A stepper motor sits inside a hollow beam and goes in through a window in the beam's rear wall. Its tail stands 2 mm out of that wall. Design the lid.

Take the motor's axis on the beam's rear face as datum. The window is 68 mm wide and 60 mm high, centred there. The motor is 56.4 mm square, with each corner notched away for 6.8 mm along both sides. Four M3 threads go through the 3 mm wall at ±37 mm across and ±20 mm up and down. The beam's lower edge is 35 mm below the axis.

The lid sees no load beyond a hand in passing, but the motor runs hot, so it must not touch the lid. It is on the back of the machine, in view of anyone walking round. We'll want 300 a year.

The lid must cover the window and stand clear of a tail that sticks out 2 mm. A flat plate would foul it, so I mill a shallow lid from 6061-T6 flat bar: 84 x 68 mm and 6 mm thick, with a 60 mm square pocket 4 mm deep inside.

That leaves 2 mm of air behind the motor and 1.8 mm round it, under a 2 mm skin. The full 6 mm remains at the sides, where the four M3 screws pass, so tightening them can't dish the lid.

It overlaps the window by 8 mm at each side, which takes the screws, and by 4 mm above and below, ending 1 mm inside the beam's lower edge. A 10 mm screw passes the lid and fills the 3 mm wall. Outer corners have a 4 mm radius and the pocket's 7 mm, so a stout cutter clears it. The lid is anodised.

The part in FreeCAD (millimetres):

```python
"""X motor cap."""

import FreeCAD as App
import Part
from FreeCAD import Vector

SIDES = (-1, 1)
CLEARANCE = {3: 3.4, 4: 4.5, 5: 5.5, 6: 6.6, 8: 8.5}
BEAM_WINDOW, MOTOR_CAP, MOTOR_CAP_T, MOTOR_CAP_RECESS, MOTOR_CAP_HOLES = 60, (84, 68), 6, 4, (74, 40)


def square(pitch_x, pitch_y):
    return [(a * pitch_x / 2, b * pitch_y / 2) for a in SIDES for b in SIDES]


def rounded_block(length, width, depth, radius):
    """Block centred on the Z axis, from z = -depth up to 0, with rounded upright edges."""
    block = Part.makeBox(length, width, depth, Vector(-length / 2, -width / 2, -depth))
    upright = [e for e in block.Edges if abs(e.CenterOfMass.z + depth / 2) < 1e-6]
    return block.makeFillet(radius, upright)


def drilled(shape, places, d, depth):
    holes = [Part.makeCylinder(d / 2, depth, Vector(x, y, -depth)) for x, y in places]
    return shape.cut(holes)


cap = rounded_block(*MOTOR_CAP, MOTOR_CAP_T, 4)
cap = cap.cut(rounded_block(BEAM_WINDOW, BEAM_WINDOW, MOTOR_CAP_RECESS, 7))
cap = drilled(cap, square(*MOTOR_CAP_HOLES), CLEARANCE[3], MOTOR_CAP_T)

result = cap
Part.show(result)
```
